- Holds one suction cup under a carton gripper's carrier plate and leads the vacuum to it.
- Datum: the plate's underside. The plate is 9.5 mm thick with a 12.5 mm hole.
- Above the plate: a loose sleeve, 30 mm high with a 12.5 mm bore, then a standard M12 nut, 10.8 mm high.
- On the very top: a hose fitting with an M5 thread, 4 mm long.
- Below: a cup with a G1/4 female thread and a 30 mm wide top face that must seal. The cup is 45 mm high, and its lip belongs 87.5 mm below the datum.
- Loads: 100 N of pull if one cup holds everything, and 50 N sideways at the lip.
- Vacuum to −0.7 bar. Frequent cup changes.
- 2,000 a year.

The stem is bolt, spacer and air pipe in one, so it is turned from 6061-T6 bar and drilled from both ends.

The body is 31 mm across and 42.5 mm long, which puts the lip at its height. Its upper shoulder bears on the plate, and its lower face, 29 mm across inside its chamfer, seals on the cup's 30 mm top. A body round all over would give a spanner no hold against the nut or a tight cup, so two flats, 27 mm across and 14 mm high, are milled midway along it.

The 12 mm shank rises 52.5 mm through plate, sleeve and nut and stands 2.2 mm proud. The G1/4 thread below is 10 mm long. A relief, 11 mm in diameter and 2.65 mm wide, lets the cup screw up flat against the face.

The air bore is 7 mm from below and 4.2 mm from above, the core size of the M5 thread. The shank at the plate is stressed most: 50 N at 87.5 mm gives 4,375 / 150 mm³ = 29 MPa, and the 100 N pull adds 1 MPa. The relief sees 21 MPa from the same side load.

Tightening the nut loads the shank far more: 15 Nm pulls with about 15,000 / (0.2 × 12) = 6,250 N, which adds 6,250 / 75 mm² = 83 MPa. 6061-T6 yields at about 275 MPa, so the nut gets 15 Nm, and never the 80 Nm or so of a steel M12 bolt, which would tear the shank.

CAD program (CadQuery, mm):

```python
"""Cup stem, the right way up. z = 0 is the robot's tool face, 174.53 mm above the plate's underside."""

import cadquery as cq

LEAD = 0.5
CORE = {2: 1.6, 2.5: 2.05, 3: 2.5, 4: 3.3, 5: 4.2, 6: 5, 8: 6.8}
CARRIER_TOP = 165
CUP_H = 45
CUP_LIP = 262
CARRIER_T = 9.53
AIR_TAP = 7
SLEEVE_H = 30
STEM_D = 31
STEM_THREAD = 12
STEM_TOP, STEM_BORE, STEM_BORE_L = CARRIER_TOP - SLEEVE_H - 13, 7, 66
G_QUARTER = 13.157
G_LENGTH = 10
AIR_THREAD = 5

STEM_SEAT = CUP_H - CUP_LIP
STEM_RELIEF = (11, 2.65)
STEM_AF, STEM_FLAT_H = 27, 14  # two spanner flats, midway along the body

shoulder, end, (neck, relief) = -CARRIER_TOP - CARRIER_T, STEM_SEAT - G_LENGTH, STEM_RELIEF

lower_thread = (
    cq.Workplane("XY", origin=(0, 0, end))
    .circle(G_QUARTER / 2)
    .extrude(G_LENGTH)
    .faces("<Z")
    .edges()
    .chamfer(1)
)
upper_thread = (
    cq.Workplane("XY", origin=(0, 0, shoulder))
    .circle(STEM_THREAD / 2)
    .extrude(-STEM_TOP - shoulder)
    .faces(">Z")
    .edges()
    .chamfer(1)
)
body = (
    cq.Workplane("XY", origin=(0, 0, STEM_SEAT))
    .circle(STEM_D / 2)
    .extrude(shoulder - STEM_SEAT)
    .faces("<Z")
    .edges()
    .chamfer(1)
    .faces(">Z")
    .edges()
    .chamfer(LEAD)
)
groove = (
    cq.Workplane("XY", origin=(0, 0, STEM_SEAT))
    .circle(STEM_D / 2)
    .circle(neck / 2)
    .extrude(-relief)
)
flats = (
    cq.Workplane("XY", origin=(0, 0, (STEM_SEAT + shoulder) / 2))
    .rarray(STEM_AF + STEM_D, 1, 2, 1)
    .rect(STEM_D, STEM_D)
    .extrude(STEM_FLAT_H / 2, both=True)
)

result = (
    body.union(lower_thread)
    .union(upper_thread)
    .cut(groove)
    .faces("<Z")
    .workplane()
    .hole(STEM_BORE, STEM_BORE_L)
    .faces(">Z")
    .workplane()
    .hole(CORE[AIR_THREAD], STEM_BORE_L)
    .faces(">Z")
    .workplane()
    .hole(AIR_THREAD, AIR_TAP)
    .cut(flats)
)
```
